A plug-in switch must not leave its live busway while it is ON. A swinging hook reaches out through the back of the enclosure and catches behind the busway housing. Positions (up, toward the cover) are in mm from the hook's pivot.

- Pivot: a fixed 7.9 mm stud.
- Drive: a pin with a 6 mm tail, carried by the hook at (38, 34). A cam moves it 3.2 mm toward the cover, which turns the hook 5°.
- Way out: an opening in the back wall, 96 behind the pivot, 6 mm wide and reaching from 12 below to 20 above it.
- Housing: its back face is 139 behind the pivot. There the hook may reach 23 up at OFF, and must reach at least 30 when turned.
- Load: a pull of 277 N, the weight of the 28.2 kg plug.
- Indoors, 8,000 operations, 1,500 hooks a year.

With only 5° of swing, reach has to come from length. The toe sits 142 mm behind the pivot, where 5° moves it 12 mm: from 21 mm up, clear of the housing, to 33 mm, behind it.

The toe's face starts 3 mm behind the housing. It needs that gap because the same swing brings the toe's tip about 2 mm nearer. The tip's far corner is cut back at a slant.

The forces lie nearly in one plane, so a flat lever cut by laser from 4 mm S355 is enough, and it passes the 6 mm opening with room on both sides. The shank is 18 mm wide. A pull of 277 N at 33 mm from the pivot gives 277 x 33 / 216 mm³ = 42 MPa of bending in it.

The 8 mm pivot hole is reamed, since play there is magnified at the toe. The drive pin is riveted into a 6.2 mm hole. Black powder coat covers the lever but not its bearing surfaces.

The model, in CadQuery:

```python
"""Busway hook."""

import math

import cadquery as cq

LEVER = 4
M6 = 6
HOUSING_DEPTH = 43
HOLE = 8
BUS_PIVOT = (-72, 96)
BUS_PIN = (38, 34)

toe = -BUS_PIVOT[1] - HOUSING_DEPTH - 3

boss = cq.Workplane("YZ").circle(11).extrude(LEVER)

arm = (
    cq.Workplane("YZ")
    .center(BUS_PIN[0] / 2, BUS_PIN[1] / 2)
    .slot2D(math.hypot(*BUS_PIN) + 18, 18, math.degrees(math.atan2(BUS_PIN[1], BUS_PIN[0])))
    .extrude(LEVER)
)

shank = (
    cq.Workplane("YZ")
    .polyline([(-9, 0), (-9, toe - 12), (13, toe - 12), (21, toe - 5), (21, toe), (9, toe), (9, 0)])
    .close()
    .extrude(LEVER)
    .edges("|X")
    .fillet(2)
)

pivot_hole = cq.Workplane("YZ").circle(HOLE / 2).extrude(LEVER)
pin_hole = cq.Workplane("YZ").pushPoints([BUS_PIN]).circle((M6 + 0.2) / 2).extrude(LEVER)

hook = boss.union(arm).union(shank).cut(pivot_hole).cut(pin_hole)

result = hook
```
